In a spring-applied holding brake, the friction disc is squeezed against a fixed plate. Design that plate. Angles and radii are from the shaft axis; depths run from the friction face, away from the disc.
- Lining: a ring from 42 to 50 mm diameter, pressed on with 264 N; it passes half of 4.9 N m to the plate.
- Support: three posts on radius 28.7 mm at 60, 180 and 300°, 6.2 mm across, each with an M3 countersunk screw put in from the far side.
- Hub: 30 mm across, passes through the middle in assembly, stays there and turns with the shaft.
- Cable duct: 13 mm wide, inner face at radius 25.7 mm, passes at 120°.
- Housing: 69 mm bore.
- Potted winding: 3.3 mm from the friction face; nothing may touch it.

Only 3.3 mm separates friction face and winding, so the plate is 2.8 thick and its screw heads are sunk flush, which leaves 0.5.

It is blanked from DC01 and ground on both faces, since the lining needs a flat steel partner. The 3.4 holes come within 2.4 of the rim, too near for a punch in this thickness, so they are drilled and countersunk.

The outside is 65.6, inside the 69 bore. The middle is open to 36, which passes the hub and still lies well inside the lining's 42.

A notch 15 wide lets the duct through. Its floor is at radius 25.4, 0.3 short of the duct and 0.4 outside the lining, so the friction face stays whole. At the notch 7.4 mm of ring remains. Its corners at the rim are rounded.

The part in FreeCAD (millimetres):

```python
"""Counterplate. z = 0 is the far face, with the countersinks; the friction face lies at z = PLATE_T."""

import FreeCAD as App
import Part
from FreeCAD import Vector
from math import cos, hypot, radians, sin, tan

WINDOW_PLAY = 0.3
PHASE_ANGLE = 120
LEAD_X = 29
SOCKET_T = 4
DUCT_W = 13
DUCT_WALL = 1.3
SOCKET_X = LEAD_X - SOCKET_T / 2
DUCT_X = SOCKET_X - DUCT_WALL
BRAKE_D = 66
BRAKE_R = 28.7                  # posts and their screws
POSTS, POST_ANGLE = 3, 60
PLATE_T = 2.8
PLATE_BORE = 36
CLEAR = {2: 2.2, 3: 3.4, 4: 4.5}
SUNK_D = 6.72

Z = Vector(0, 0, 1)


def polar(r, angle):
    return r * cos(radians(angle)), r * sin(radians(angle))


def circle_of(r, count, start):
    return [polar(r, start + k * 360 / count) for k in range(count)]


BRAKE_HOLES = circle_of(BRAKE_R, POSTS, POST_ANGLE)


def upright_edges(shape):
    return [e for e in shape.Edges if e.BoundBox.ZLength > PLATE_T / 2]


def notch(angle, floor, width, radius):
    way_out = Part.makeBox(BRAKE_D / 2, width, PLATE_T + 2, Vector(floor, -width / 2, -1))
    way_out = way_out.makeFillet(radius, upright_edges(way_out))
    return way_out.rotated(Vector(0, 0, 0), Z, angle)


def duct_notch():
    """Through which the phase duct passes the brake."""
    return notch(PHASE_ANGLE, DUCT_X - WINDOW_PLAY, DUCT_W + 2, 1.2)


def rim_corners(plate):
    """Where notches leave the rim of a brake plate."""
    return [e for e in upright_edges(plate)
            if hypot(e.CenterOfMass.x, e.CenterOfMass.y) > BRAKE_D / 2 - 0.6]


# The seam of the disc lies in the notch, so the rim stays one face
plate = Part.makeCylinder(BRAKE_D / 2 - 0.2, PLATE_T).rotated(Vector(0, 0, 0), Z, PHASE_ANGLE)
plate = plate.cut(duct_notch())
plate = plate.makeFillet(1.5, rim_corners(plate))
plate = plate.cut(Part.makeCylinder(PLATE_BORE / 2, PLATE_T + 2, Vector(0, 0, -1)))

hole_r, sunk_r = CLEAR[3] / 2, SUNK_D / 2
sunk_depth = (sunk_r - hole_r) / tan(radians(90 / 2))
for x, y in BRAKE_HOLES:
    plate = plate.cut(Part.makeCylinder(hole_r, PLATE_T + 2, Vector(x, y, -1)))
    plate = plate.cut(Part.makeCone(sunk_r, hole_r, sunk_depth, Vector(x, y, 0)))

result = plate
Part.show(result)
```
